Design the plate that carries the electronics of a cardboard desk robot and reinforces one shoulder. It is glued behind a 2 mm frame; positions are from the centre line at desk level, in mm. Three M3 screws at (-28.1, 192), (-23.1, 244) and (4.9, 244) hold the boards behind it, with their 5.7 mm heads sunk in 6.2 mm holes of the frame. A servo with its output axis at (-64, 200), 23.2 × 12.2 and rising inward at 45 degrees, its middle 5.5 up the slope from that axis, slides into the frame's open fork from outside and stalls at 0.17 N·m; the fork needs doubling. At (64, 200) a mirrored servo sits in a bracket glued behind this plate, on an area 34 long, centred on the servo's length, that begins 6.5 inward of the servo's axis and ends at 26. Ribs standing on the frame's rear reach up to 165 at x ±50. One is needed yearly, for dry indoor use.

The screws do two jobs here. Their shanks fit 3.4 mm holes in this plate and their heads fill the frame's larger holes, so they align the two layers while the glue sets.

The plate is 2 mm card, laser-cut. At the left shoulder it repeats the fork, with a 24 × 13 mm seat and 5 mm prongs, which brings the mount to 4 mm. The stall torque puts 0.17 / 0.028 = 6 N on each servo tab. At the right shoulder it ends in a plain land of 34 × 19.5 mm, so the bracket has its full glue area and the servo can sit deeper.

The lower edge is at 168 mm, 3 mm above the ribs. At the top a collar 58 mm wide leaves card all round the two upper screws. A 40 × 42 mm window opens the middle.

The part in CadQuery (millimetres):

```python
"""Torso yoke. Doubles the left shoulder's fork and carries the controller; its three screw heads dowel it to the frame"""

import math
import cadquery as cq

BOARD = 2  # painted card of the figure and its frames
LEAD_IN = 1  # on the mouth of the fork
SHOULDER_X, SHOULDER_Z = 64, 200
SHOULDER_SEATS = [(-SHOULDER_X, SHOULDER_Z, 45), (SHOULDER_X, SHOULDER_Z, 135)]
SERVO_LENGTH, SERVO_WIDTH = 23.2, 12.2
SERVO_MIDDLE = (SERVO_LENGTH - SERVO_WIDTH) / 2
FORK_WIDTH, FORK_ROOT, FORK_TIP, FORK_PLAY = 34, 26, 4, 0.8
FRAME_HALF = 68
YOKE_BOTTOM = 168
FRAME_SHOULDER = 178
NECK_HALF, NECK_Z, COLLAR_HALF, COLLAR_Z, COLLAR_TOP = 16, 230, 29, 243, 251
CHEST_WINDOW = (40, 42)
CHEST_WINDOW_Z = 197
M3_IN_CARD = 3.4
WINDOW_R = 6
PITCH = 2.54
UNO_X, UNO_Z = -4, 178
UNO_HOLES = [(14, -24.1), (66, -19.1), (66, 8.9)]


def seat(x, y, turn):
    return cq.Workplane("XY", origin=(x, y, 0)).transformed(rotate=(0, 0, turn))


def mirrored(half):
    """An outline that is symmetric about x = 0, from its right half."""
    return [*half, *[(-x, y) for x, y in reversed(half) if x]]


def row(count, pitch=PITCH):
    return [((k - (count - 1) / 2) * pitch, 0) for k in range(count)]


def open_side(turn):
    """The side of a servo, +1 or -1 along its own y, that faces away from the figure."""
    return math.copysign(1, math.cos(math.radians(turn)))


def add_forks(plate, seats):
    """Two prongs round each servo, open away from the figure."""
    for x, z, turn in seats:
        side = open_side(turn)
        prongs = (
            seat(x, z, turn)
            .center(SERVO_MIDDLE, side * (FORK_TIP - FORK_ROOT) / 2)
            .rect(FORK_WIDTH, FORK_ROOT + FORK_TIP)
            .extrude(BOARD)
        )
        servo = (
            seat(x, z, turn)
            .center(SERVO_MIDDLE, 0)
            .rect(SERVO_LENGTH + FORK_PLAY, SERVO_WIDTH + FORK_PLAY)
            .extrude(BOARD)
        )
        mouth = (
            seat(x, z, turn)
            .center(SERVO_MIDDLE, side * FORK_TIP)
            .pushPoints(row(2, SERVO_LENGTH + FORK_PLAY))
            .polygon(4, 2 * LEAD_IN)
            .extrude(BOARD)
        )
        plate = plate.union(prongs).cut(servo).cut(mouth)
    return plate


def uno_screws():
    return [(UNO_X + y, UNO_Z + x) for x, y in UNO_HOLES]


def chest(bottom):
    """The plate that both torso layers share, with the left shoulder's fork and a land for the right one's brackets."""
    plate = (
        cq.Workplane("XY")
        .polyline(mirrored([(FRAME_HALF, bottom), (FRAME_HALF, FRAME_SHOULDER), (NECK_HALF, NECK_Z), (COLLAR_HALF, COLLAR_Z), (COLLAR_HALF, COLLAR_TOP)]))
        .close()
        .extrude(BOARD)
    )
    plate = add_forks(plate, SHOULDER_SEATS[:1])
    land_depth = FORK_ROOT - (SERVO_WIDTH + FORK_PLAY) / 2
    land = (
        seat(*SHOULDER_SEATS[1])
        .center(SERVO_MIDDLE, FORK_ROOT - land_depth / 2)
        .rect(FORK_WIDTH, land_depth)
        .extrude(BOARD)
    )
    window = (
        cq.Workplane("XY", origin=(0, CHEST_WINDOW_Z, 0))
        .rect(*CHEST_WINDOW)
        .extrude(BOARD)
        .edges("|Z")
        .fillet(WINDOW_R)
    )
    return plate.union(land).cut(window)


result = (
    chest(YOKE_BOTTOM)
    .faces(">Z")
    .workplane(origin=(0, 0, 0))
    .pushPoints(uno_screws())
    .hole(M3_IN_CARD)
)
```
